A fanless servo drive needs its electronics tray closed to IP65, and the closure must also shed heat that the metal tray brings up. In mm, x from the motor's flange and z from the tray's rim: the rim spans x -41 to -246, 80 wide, with a cord seal in its face. Screws are M5 at (-47, ±34), M4 at (-172.5, ±35) in 6 mm sleeves standing 2 proud, and M3 at (-47, ±22.5) and (-241.5, ±12). The processor, at (-92, 0), reaches z 10.4 and wears a 1.5 mm soft pad; a converter at (-72, -17.75) reaches 12.9. Cable sockets at (-212.5, ±27) need 38 × 14 openings and M3 threads 24 either side. Contact carriers, 10.9 across, rise to 28.5 at x -185 and -234 for M12 plugs, each with an O-ring at z 19.7 that seals in the lid; an address switch is at -204, under an M12 screw plug, and a 2 mm light pipe at -218. A card holder, 4.5 × 27.4, rises to 21 at x -168; its cover, 14.5 × 37 at the foot and sealed by a gasket, needs M3 threads at (-175.9, -13.6) and (-160.1, 13.6). 3,000 a year.

Heat, sealing and many heights in one piece point to a die casting in A380. The underside is milled and left bare, so it meets the tray metal to metal for heat and earth while the cord seals beside it.

Over the boards the roof is 15.5 mm high with a 2.5 mm skin. A pad under it comes down to 11.5 and squeezes the processor's soft pad from 1.5 to 1.1. Above the converter a pocket leaves 1 mm. On top stand 135 pins, 5 mm across and 3.2 high, drafted 4° to leave the die; they add about 54 cm² of surface.

Behind x -167.6 the roof drops to 7.5, so the cable plugs stand 8 mm lower. From this deck a tower rises to z 30 with the M12 threads, whose mouths stand 1.5 above the carriers, and a plinth to z 21, level with the card holder.

CAD program (FreeCAD, mm):

```python
"""Lid."""

import FreeCAD as App
import Part
from FreeCAD import Vector
from math import atan2, copysign, cos, degrees, pi, radians, remainder, sin, tan

SIDES = (-1, 1)
CORE_DRAFT = 2
CORE_R = 0.8
STOCK = 0.6  # left on faces that are machined
CLEAR = {3: 3.4, 4: 4.5, 5: 5.5, 6: 6.6}
PITCH = {3: 0.5, 4: 0.7, 5: 0.8, 12: 1}
FLANGE = 82
AXIS = FLANGE / 2
DECK_Z = 49.5
DOWEL_PLAY = 0.03
SMALL_THREAD = 6.8
BOX_FRONT_X, BOX_REAR_X, BOX_W, BOX_R = -41, -246, 80, 6
TRAY_Z = AXIS + DECK_Z
TRAY_H = 10
LID_Z, LID_H, LID_SKIN = TRAY_Z + TRAY_H, 15.5, 2.5
STEP_X, LOW_H = -167.6, 7.5  # the connector deck behind the pin field
FRONT_SCREWS = [(-47, side * 34) for side in SIDES]
MID_SCREWS = [(-172.5, side * 35) for side in SIDES]
LID_SCREWS = [(-47, side * 22.5) for side in SIDES]
TAIL_SCREWS = [(-241.5, side * 12) for side in SIDES]
RIM_INSET = 2.2
LID_LAND = 1.3
SLEEVE_D = 6
SLEEVE_SEAT = 3
NOTCH_X, NOTCH_Y, NOTCH_H, SPOT_H, SUNK_H, MID_H = -53.3, 17, 5.5, 4.2, 2, 4.5
PIN_D, PIN_H, PIN_PITCH, PIN_X, PIN_DRAFT = 5, 3.2, 8.15, -50.3, 4
PIN_ROWS = [range(3, 7), *[range(10)] * 12, (0, 1, 2, 3, 7, 8, 9), (0, 1, 8, 9)]
PORTS_X, TOWER_W, TOWER_H, TOWER_TOP, TOWER_BULGE = (-234, -204, -185), 18, 30, 6, 20.5
PORT_BORE = 11
PORT_DEPTH = 13.5
PORT_THREAD = 6.5
LAMP_X, LAMP_D = -218, 2
CARD_X, PLINTH_H = -168, 21
HOOD_BASE = (14.5, 37)
HOOD_EAR = (7.9, 13.6)
EAR_D = 7.2
HOOD_EARS = [(side * HOOD_EAR[0], side * HOOD_EAR[1]) for side in SIDES]
HOOD_SCREWS = [(CARD_X + x, y) for x, y in HOOD_EARS]
SOCKET_X = -212.5
SOCKET_Y = 27
SOCKET_WINDOW = (38, 14)
SOCKET_SCREW = 24
BOARD_T = 1.6
BOARD_Z = 99.3
SPACER_H = 7
BOARD_TOP = BOARD_Z + BOARD_T
CONTROL_Z = BOARD_TOP + SPACER_H
BARRIER_X = -72
CONVERTER_AT, CONVERTER, CONVERTER_ROOM = (BARRIER_X, -17.75), (22, 7.5, 12.5), (23.5, 9.5)  # the converter's middle, its size and the room it needs
CHIP_AT, CHIP, CHIP_PAD, PAD_SQUEEZE = (-92, 0), (10, 1.4), 1.5, 0.4


def outline(corners):
    """The arcs (x, y, radius, start, turn) of an outline through corners (u, v, radius); inner corners get a negative radius."""
    following = corners[1:] + corners[:1]
    if sum(a[0] * b[1] - a[1] * b[0] for a, b in zip(corners, following)) < 0:
        corners = corners[::-1]
    arcs = []
    for (u0, v0, _), (u, v, radius), (u1, v1, _) in zip(corners[-1:] + corners[:-1], corners, corners[1:] + corners[:1]):
        heading = atan2(v - v0, u - u0)
        turn = remainder(atan2(v1 - v, u1 - u) - heading, 2 * pi)
        r = copysign(radius, turn)
        back = r * tan(turn / 2)
        x = u - back * cos(heading) - r * sin(heading)
        y = v - back * sin(heading) + r * cos(heading)
        arcs.append((x, y, r, heading - pi / 2, turn))
    return arcs


def arc_point(arc, share, z, inset):
    """A point part of the way along an arc whose outline is drawn in by the inset."""
    x, y, r, start, turn = arc
    angle = start + share * turn
    return Vector(x + (r - inset) * cos(angle), y + (r - inset) * sin(angle), z)


def tap_drill(size, depth):
    """Depth of the full tap drill under a blind thread."""
    return depth + 2.5 * PITCH[size]


def blind_thread(size, depth):
    """A tapped hole from z = 0 downward, with its drill's point."""
    r, floor = (size - PITCH[size]) / 2, tap_drill(size, depth)
    point = r * tan(radians(20))
    thread = Part.makeCylinder(size / 2, depth + 1, Vector(0, 0, -depth))
    drill = Part.makeCylinder(r, floor, Vector(0, 0, -floor))
    tip = Part.makeCone(0, r, point, Vector(0, 0, -floor - point))
    return thread.fuse([drill, tip]).removeSplitter()


def drafted(arcs, z0, z1, angle, edge=0):
    """The outline at height z0, drawn to z1, where its edge may be rounded; it narrows on the way by a positive angle."""
    lean = abs(z1 - z0) * tan(radians(angle))
    pairs = list(zip(arcs, arcs[1:] + arcs[:1]))
    faces = []
    for z, inset in sorted([(z0, 0), (z1, lean)], reverse=True):  # the upper face first, as it looks outward
        edges = []
        for arc, after in pairs:
            start, middle, end = [arc_point(arc, share, z, inset) for share in (0, 0.5, 1)]
            edges.append(Part.Arc(start, middle, end).toShape())
            edges.append(Part.LineSegment(end, arc_point(after, 0, z, inset)).toShape())
        faces.append(Part.Face(Part.Wire(edges)))
    for arc, after in pairs:
        x, y, r, start, turn = arc
        line = Part.makeLine(arc_point(arc, 0, z0, 0), arc_point(arc, 0, z1, lean))
        faces.append(line.revolve(Vector(x, y, 0), Vector(0, 0, copysign(1, turn)), degrees(abs(turn))))
        a, b = arc_point(arc, 1, z0, 0), arc_point(after, 0, z0, 0)
        c, d = arc_point(after, 0, z1, lean), arc_point(arc, 1, z1, lean)
        faces.append(Part.Face(Part.makePolygon([a, b, c, d, a])))
    prism = Part.makeSolid(Part.makeShell(faces))
    if prism.Orientation == "Reversed":
        prism = Part.makeSolid(Part.makeShell(prism.Faces))
    if edge:
        prism = prism.makeFillet(edge, [e for e in prism.Edges if abs(e.CenterOfMass.z - z1) < 0.01])
    return prism


def drafted_discs(places, diameter, z0, z1, angle):
    """Round studs from z0 to z1, which narrow on the way by a positive angle."""
    r, height = diameter / 2, abs(z1 - z0)
    return [Part.makeCone(r, r - height * tan(radians(angle)), height, Vector(x, y, z0), Vector(0, 0, z1 - z0)) for x, y in places]


def plate(x0, x1, width, radius, y=0):
    """A rounded rectangle between two places along the shaft."""
    low, high = y - width / 2, y + width / 2
    return outline([(x0, low, radius), (x1, low, radius), (x1, high, radius), (x0, high, radius)])


def discs(places, diameter, z, height):
    return [Part.makeCylinder(diameter / 2, height, Vector(x, y, z)) for x, y in places]


def box_outline():
    return plate(BOX_FRONT_X, BOX_REAR_X, BOX_W, BOX_R)


def both_halves(half):
    """A whole outline from the corners on its +y side."""
    return outline([*half, *((u, -v, r) for u, v, r in reversed(half))])


def round_screw(screw, side, reach, inner, outer):
    """Corners by which a line along the side of the box passes inside a screw."""
    x, y = screw
    return [(x + reach, side, outer), (x + reach, y - reach, inner), (x - reach, y - reach, inner), (x - reach, side, outer)]


MID_REACH, TAIL_REACH = SLEEVE_D / 2 + 2, CLEAR[3] / 2 + 2  # from a screw to the middle of a groove


def rim_line(inset):
    """The edge of a room, inset from the middle of the groove under the lid, which passes inside all screws."""
    side, front, rear = BOX_W / 2 - RIM_INSET - inset, BOX_FRONT_X - RIM_INSET - inset, BOX_REAR_X + RIM_INSET + inset
    (tail, tail_y), reach, notch_x, notch_y = TAIL_SCREWS[1], TAIL_REACH + inset, NOTCH_X - inset, NOTCH_Y - inset
    wide, tight = 1.5, 1.5
    return both_halves([(front, notch_y, wide), (notch_x, notch_y, 4 + inset), (notch_x, side, wide), *round_screw(MID_SCREWS[1], side, MID_REACH + inset, 4, wide), (rear, side, 3.5),
                        (rear, tail_y + reach, tight), (tail + reach, tail_y + reach, 3), (tail + reach, tail_y - reach, 3), (rear, tail_y - reach, tight)])


def box_holes(small, height):
    return discs(FRONT_SCREWS, CLEAR[5], 0, height) + discs(MID_SCREWS, CLEAR[4], 0, height) + discs(small, CLEAR[3], 0, height)


def window(x, size, radius=3, y=0):
    return plate(x + size[0] / 2, x - size[0] / 2, size[1], radius, y)


def tower_outline():
    r = (TOWER_W + 0.6) / 2
    return [(PORTS_X[2], 0, r, -pi / 2, pi), (PORTS_X[0], 0, r, pi / 2, pi)]


def converter_room():
    return window(CONVERTER_AT[0], CONVERTER_ROOM, 1, CONVERTER_AT[1])


SOCKET_SCREWS = [(SOCKET_X + end * SOCKET_SCREW, side * SOCKET_Y) for side in SIDES for end in SIDES]
CARD_SLOT = (6, 30)


def lid_pin():
    tip = PIN_D / 2 - PIN_H * tan(radians(PIN_DRAFT))
    foot = Part.makeCone(PIN_D / 2 + 0.35, PIN_D / 2, 0.3)
    pin = foot.fuse(Part.makeCone(PIN_D / 2, tip, PIN_H - 0.3, Vector(0, 0, 0.3))).removeSplitter()
    return pin.makeFillet(0.4, [e for e in pin.Edges if e.CenterOfMass.z > PIN_H - 0.01])


def lid_skin():
    edge, lean = BOX_W / 2 + 8, (LID_H - NOTCH_H) * tan(radians(CORE_DRAFT))
    notch_x, notch_y = NOTCH_X - lean, NOTCH_Y - lean
    lid = drafted(box_outline(), -STOCK, LID_H, 1.5)
    cuts = [drafted(plate(STEP_X, BOX_REAR_X - 8, 2 * edge, 2), LOW_H, LID_H, -CORE_DRAFT)]
    mid, mid_y = MID_SCREWS[1]
    for side in SIDES:
        notch = [(notch_x, edge, 3), (notch_x, notch_y, 6), (BOX_FRONT_X + 8, notch_y, 3), (BOX_FRONT_X + 8, edge, 3)]
        cuts.append(drafted(outline([(u, side * v, r) for u, v, r in notch]), LID_H, NOTCH_H, CORE_DRAFT, 1.4))
        seat = [(STEP_X - 0.2, edge, 1), (STEP_X - 0.2, mid_y - 5, 3), (mid - 5.3, mid_y - 5, 3), (mid - 5.3, mid_y + 2.5, 2), (mid - 13, BOX_W / 2, 2), (mid - 13, edge, 1)]
        cuts.append(drafted(outline([(u, side * v, r) for u, v, r in seat]), MID_H, LOW_H, -3))
    lid = lid.cut(cuts).removeSplitter()
    lid = lid.makeFillet(0.5, [e for e in lid.Edges if e.CenterOfMass.z > LID_H - 0.01])
    lid = lid.cut(drafted_discs(FRONT_SCREWS, 9.3, SPOT_H, NOTCH_H, -4) + drafted_discs(LID_SCREWS, 6.5, SUNK_H, NOTCH_H, -4))
    # Plinth of the memory cover, with its lug, and the tower of the small ports
    lid = lid.fuse([
        drafted(window(CARD_X, (HOOD_BASE[0] + 0.4, HOOD_BASE[1] + 0.4), 2.2), LOW_H, PLINTH_H, 1.5),
        *drafted_discs(HOOD_SCREWS, EAR_D + 0.5, LOW_H, PLINTH_H, 1.5),
        drafted(plate(CARD_X + 5, CARD_X + 14, 10, 1, -1.5), LID_H, PLINTH_H - 1, 3),
        drafted(tower_outline(), LOW_H, TOWER_H, 1.2),
        *drafted_discs([(PORTS_X[1], 0)], TOWER_BULGE, LOW_H, TOWER_H, 1.2),
        drafted(plate(PORTS_X[2], CARD_X, 12, 1), LOW_H, PLINTH_H - 3, 1.5),
    ]).removeSplitter()
    pin = lid_pin()
    pins = [pin.translated(Vector(PIN_X - i * PIN_PITCH, (j - 4.5) * PIN_PITCH, LID_H)) for i, row in enumerate(PIN_ROWS) for j in row]
    return lid.fuse(pins).removeSplitter()


def lid_core():
    """All that is hollow under the lid"""
    ceiling, inset, port = LOW_H - LID_SKIN, RIM_INSET + LID_LAND + 0.35, TOWER_H - PORT_DEPTH
    side, notch_x, notch_y = BOX_W / 2 - inset, NOTCH_X - 2.5, NOTCH_Y - 2.8
    core = drafted(rim_line(LID_LAND), -STOCK, ceiling, 3)
    rooms = [
        drafted(both_halves([(BOX_FRONT_X - inset, notch_y, 1.5), (notch_x, notch_y, 6), (notch_x, side, 1.5), (STEP_X + 3.5, side, 1.5)]), ceiling, LID_H - LID_SKIN, 3, CORE_R),
        drafted(plate(PORTS_X[0] - 6.8, PORTS_X[2] + 6.8, TOWER_W - 4.6, 6.5), ceiling, port, CORE_DRAFT),
        drafted(plate(PORTS_X[0] + 8.5, PORTS_X[2] - 8.5, TOWER_W - 5.4, 3), port, TOWER_H - TOWER_TOP, CORE_DRAFT),
        drafted(window(CARD_X, (CARD_SLOT[0] + 1, CARD_SLOT[1] + 1), 1.5), ceiling, PLINTH_H, CORE_DRAFT),
        drafted(plate(CARD_X, STEP_X + 8, CARD_SLOT[1] + 2.5, 1.5), ceiling, LID_H - LID_SKIN, 3),
        drafted(plate(PORTS_X[2], CARD_X, 7, 1), ceiling, PLINTH_H - 3 - LID_SKIN, 3),
        drafted(converter_room(), LID_H - LID_SKIN, BOARD_TOP + CONVERTER[2] + 1 - LID_Z, 15),
        *drafted_discs([(PORTS_X[1], 0)], 10.4, TOWER_H - TOWER_TOP, TOWER_H, 3),
    ]
    for x in PORTS_X[::2]:  # the cone leads the O-ring in
        rooms.append(Part.makeCone(PORT_BORE / 2 + 0.65, PORT_BORE / 2 - 0.25, 1.8, Vector(x, 0, port)))
        rooms.append(Part.makeCone(PORT_BORE / 2 - 0.25, PORT_BORE / 2 - 0.7, PORT_DEPTH - 1.8, Vector(x, 0, port + 1.8)))
    for end in SIDES:
        rooms.append(drafted(window(SOCKET_X, SOCKET_WINDOW, 2, end * SOCKET_Y), ceiling, LOW_H, 4))
    for room in rooms:
        core = core.fuse(room).removeSplitter()
    chip = CONTROL_Z + BOARD_T + CHIP[1] + CHIP_PAD - PAD_SQUEEZE - LID_Z
    return core.cut([
        *drafted_discs(HOOD_SCREWS[1:], 5.5, LID_H - LID_SKIN, LID_H - 5, 5),
        *drafted_discs(SOCKET_SCREWS, 7, ceiling, 1.2, 4),
        drafted(window(CHIP_AT[0], (13, 13), 2, CHIP_AT[1]), LID_H - LID_SKIN, chip, 5),
    ]).removeSplitter()


def lid_casting():
    return lid_skin().cut(lid_core()).removeSplitter()


lid = lid_casting()
lid = lid.cut(Part.makeBox(225, 100, 10, Vector(-255, -50, -10)))
holes = box_holes(LID_SCREWS + TAIL_SCREWS, LOW_H + 0.1)
holes += discs(MID_SCREWS, SLEEVE_D + DOWEL_PLAY, 0, SLEEVE_SEAT)
holes += discs(SOCKET_SCREWS, 3, 0, LOW_H + 1)
ports = [(x, 0) for x in PORTS_X[::2]]  # M12 x 1, IEC 61076-2-101
holes += discs(ports, PORT_BORE, TOWER_H - PORT_DEPTH, PORT_DEPTH)
holes += discs(ports, 12, TOWER_H - PORT_THREAD, PORT_THREAD)
holes += discs([(PORTS_X[1], 0)], 12, TOWER_H - TOWER_TOP, TOWER_TOP)
holes += discs([(LAMP_X, 0)], LAMP_D, TOWER_H - TOWER_TOP, TOWER_TOP)
holes += [blind_thread(3, SMALL_THREAD).translated(Vector(x, y, PLINTH_H)) for x, y in HOOD_SCREWS]

result = lid.cut(holes).removeSplitter()
Part.show(result)
```
